Each valve of a small four-stroke engine is opened by a lever like this. There are two valves, so 10,000 levers a year.

The datum is the lever's pivot, a fixed 8 mm shaft. The pushrod, 5.9 mm thick with a rounded end, pushes up 23.25 mm to one side. The valve's tip is 23.25 mm to the other side. With the valve shut, both contacts lie 6 mm below the pivot's centre.

The lever works in a slot 9.5 mm wide with its floor 12 mm below the pivot. The rocker cover is 13.5 mm above the pivot.

Valve lift is 5 mm, up to 2,500 times a minute. Count on 350 N at each end, from spring, gas and inertia. The valve clearance must be adjustable with the cover off. Only oil mist reaches the place.

At 10,000 a year a lever with one outline all through can be pressed and sintered in steel, with hardly any machining. I keep it a flat profile 9 mm thick, which leaves 0.25 mm each side in the slot.

The bore is ground to 8.06 mm. It carries both end loads, 700 N on 8 × 9 mm, or about 10 MPa, which suits oil mist.

The pushrod bears in a cup of 3.1 mm radius, 1 mm deep in a face 7 mm below the pivot's centre, so the contact itself lies at 6 mm. That end is induction hardened to 50 HRC against wear. Hardening alone is not enough: the pushrod's end has a radius of only 2.9 mm, and 350 N from it on a flat face gives a peak contact pressure of over 4,000 MPa, while steel of 50 HRC begins to dent at about 2,500 MPa. The cup brings the pressure under 800 MPa. It is cut with a ball-nosed cutter after sintering, before the end is hardened. The cup carries the pushrod's top some 1.3 mm sideways, so I ask the cylinder head's designer to open the pushrod's 7 mm hole to 8.5 mm. I ask the pushrod's designer to crown its flat foot to a radius of 100 mm, so that it rocks in its tappet and doesn't stand on its edge. The valve end is 8 mm deep and has an M5 thread through it for an adjusting screw and locknut.

The highest bending stress is in the valve arm where it meets the body: 350 N at about 9 mm gives some 35 MPa, low enough for sintered steel under repeated load.

The part in CadQuery (millimetres):

```python
"""Rocker, about its pivot's centre: +x is up, +y is toward the pushrod, z runs along the shaft.

VALVE_Y and ROCKER place the valve and the pivot in the cylinder head; only their difference in y counts here.
"""

import cadquery as cq

VALVE_Y = 6
ROCKER = (82, 29.25)
ROCKER_BORE = 8.06
PUSHROD_Y = 23.25
CUP_R = 3.1  # the pushrod's end has a radius of 2.9

# corners of the outline: x, y, radius
points = [
    (-7, 29, 1.5), (-7, 16, 2), (-8, 9, 8), (-8, -5, 8), (-1, -14, 6),
    (-1, -28.5, 1.5), (7, -28.5, 1.5), (7, -12, 10), (8.5, 2, 12), (0, 29, 2),
]

blank = cq.Workplane("XY").polyline([p[:2] for p in points]).close().extrude(4.5, both=True)
for x, y, radius in points:
    blank = blank.edges(cq.selectors.NearestToPointSelector((x, y, 0))).fillet(radius)

bore = cq.Workplane("XY").circle(ROCKER_BORE / 2).extrude(4.5, both=True)

# M5 screw, tapped right through the tail
screw = cq.Workplane("YZ", origin=(7, VALVE_Y - ROCKER[1], 0)).circle(5 / 2).extrude(-10)

# cup for the pushrod, its bottom 6 below the pivot's centre
cup = cq.Workplane("YZ", origin=(-6 - CUP_R, PUSHROD_Y, 0)).sphere(CUP_R)

result = blank.cut(bore).cut(screw).cut(cup)
```
